Each robot arm of a field machine is built on a 6 mm base plate that hangs 148 mm below two frame rails, and four of these posts hold it there. The plate has 9.0 mm holes. The rails' lower wall is 2 mm thick with 9.2 mm holes. Both holes set the arm's position. M6 screws come from below through the plate, each on a washer 17 mm wide and 3 mm thick, and from above through the rail, each in a 15 mm sleeve that stands on the lower wall. Both reach 16 mm into the post. One arm weighs 8.8 kg, and bumps of 3 g act in any direction, which is 65 N sideways for each post. With eight in a machine, the shop makes 200 a year. They stand in the open and get wet.

The posts set the arm's height and position, so length and ends matter more than strength. I make them from 20 mm bright bar in 6061-T6; only the ends are turned.

The shoulders are 148 apart. A spigot of 8.95 mm at each end centres the post in plate and rail. The lower one is 5 long in a 6 mm plate, the upper 1.5 in a 2 mm wall. Both stop short of the far face, so the screws clamp plate and rail, not the spigot.

An M6 thread runs 18 deep from each end. It starts in the spigot, where only 1.5 mm of wall surrounds it, and continues into the full bar.

A sideways 65 N over 148 mm gives 9.6 N m; on 785 mm³ that is 12 MPa. The 20 mm shoulders give the plate a broad seat against rocking.

The part in FreeCAD (millimetres):

```python
"""Arm post."""

import math
import FreeCAD as App
import Part
from FreeCAD import Vector

FRAME_TOP, FRAME_H = 1210, 50
FRAME_LOW = FRAME_TOP - FRAME_H
BAR_THREAD_L = 18
PITCH = {3: 0.5, 4: 0.7, 5: 0.8, 6: 1, 8: 1.25, 10: 1.5}  # ISO coarse threads
SHOULDER_Z = 970
BASE_T = 6
BASE_RISE = 36
POST_D = 20
POST_SPIGOT = (9, 5, 1.5)
POST_L = FRAME_LOW - SHOULDER_Z - BASE_RISE - BASE_T


def tan(degrees):
    return math.tan(math.radians(degrees))


def turned(points):
    """A turned piece, from the (radius, z) points of half its section."""
    outline = [Vector(r, 0, z) for r, z in points]
    section = Part.Face(Part.makePolygon(outline + outline[:1]))
    return section.revolve(Vector(0, 0, 0), Vector(0, 0, 1), 360)


def drilled(d, depth):
    """A blind hole down -z, with the drill's point."""
    point_h = d / 2 / tan(59)
    hole = Part.makeCylinder(d / 2, depth, Vector(0, 0, -depth))
    point = Part.makeCone(0, d / 2, point_h, Vector(0, 0, -depth - point_h))
    return hole.fuse(point).removeSplitter()


def tapped(d, depth):
    """A blind tapped hole down -z, drilled three pitches deeper."""
    hole = Part.makeCylinder(d / 2, depth, Vector(0, 0, -depth))
    return hole.fuse(drilled(d - PITCH[d], depth + 3 * PITCH[d])).removeSplitter()


d, below, above = POST_SPIGOT
edge = 0.5
post_r = POST_D / 2
spigot_r = (d - 0.05) / 2
top = POST_L + above

post = turned([
    (0, -below),
    (spigot_r - edge, -below),
    (spigot_r, -below + edge),
    (spigot_r, 0),
    (post_r - edge, 0),
    (post_r, edge),
    (post_r, POST_L - edge),
    (post_r - edge, POST_L),
    (spigot_r, POST_L),
    (spigot_r, top - edge),
    (spigot_r - edge, top),
    (0, top),
])

thread = tapped(6, BAR_THREAD_L)
low_thread = thread.rotated(Vector(0, 0, 0), Vector(1, 0, 0), 180).translated(Vector(0, 0, -below))
high_thread = thread.translated(Vector(0, 0, top))

result = post.cut(low_thread).cut(high_thread)
Part.show(result)
```
